Design the fixed axle of a load wheel for a 1,300 kg driverless forklift. The wheel turns between two chassis plates; the axle doesn't turn.

Positions run outwards from the inner plate's inner face, in mm.

- Plates from 0 to 10 and from 114 to 122, both bored 40.25.
- Two ball bearings, bore 40, width 18, centred at 21 and 103.
- Radial load on the wheel: 19 kN, with the load fully to one side.
- A bolted keeper, 4 thick, lies on the outer plate's outer face. Its straight upper edge is 16.2 below the axis, and it must hold the axle both ways.
- The mast stands 1 mm inside the inner plate, so the axle goes in and out from outside.
- A foam bumper begins at 140.
- Indoor floors, damp at times. 80 a year.

The bearings fix the diameter at 40 mm, and the check is bending. Each bearing passes on 9.5 kN about 16 mm from the middle of its plate, which makes 150 N·m. On a 40 mm section that is 24 MPa, so plain C45 bar does without heat treatment.

The axle is turned and zinc plated. It's 133 mm long: its inner end is flush with the inner plate, clear of the mast, and its outer end stands 11 mm proud, 7 mm short of the foam.

A groove of 32 mm diameter and 4.2 mm width takes the keeper with 0.2 mm of play. It runs all round, so the axle can go in at any angle and needs no milled flat. Past the groove, 6.8 mm of full diameter remain as a shoulder. The inner end has a 1.5 mm chamfer to find its way through both bearings.

The axle must also be thin enough to slide into them. Their bores measure 39.988 to 40.000 mm, and 8 µm of zinc would bring a plain 40.00 mm to 40.016 mm, up to 0.028 mm too much. So the diameter is 40 f7, which is 39.950 to 39.975 mm, measured over the zinc. That leaves 0.013 to 0.050 mm of play in the bearings. The program draws it at 39.96 mm.

CAD program (CadQuery, mm):

```python
"""Load axle."""

import cadquery as cq

WALL_Y = 435
WALL_T = 8
CHEEK_Y = 321
AXLE_D = 40
AXLE_PLAY = 0.04  # the axle is 40 f7, 39.950 to 39.975 over the zinc, so that it slides into its bearings
KEEPER = (76, 26, 4)
AXLE_GROOVE = 32
WALL_OUT = WALL_Y + WALL_T

AXLE_L, AXLE_GROOVE_Z = WALL_OUT - CHEEK_Y + 11, (WALL_OUT - CHEEK_Y, WALL_OUT - CHEEK_Y + KEEPER[2] + 0.2)

groove = (
    cq.Workplane("XY", origin=(0, 0, AXLE_GROOVE_Z[0]))
    .circle((AXLE_D + 2) / 2)
    .circle(AXLE_GROOVE / 2)
    .extrude(AXLE_GROOVE_Z[1] - AXLE_GROOVE_Z[0])
)

axle = (
    cq.Workplane("XY")
    .circle((AXLE_D - AXLE_PLAY) / 2)
    .extrude(AXLE_L)
    .faces("<Z").edges().chamfer(1.5)
    .faces(">Z").edges().chamfer(1)
    .cut(groove)
)

result = axle
```
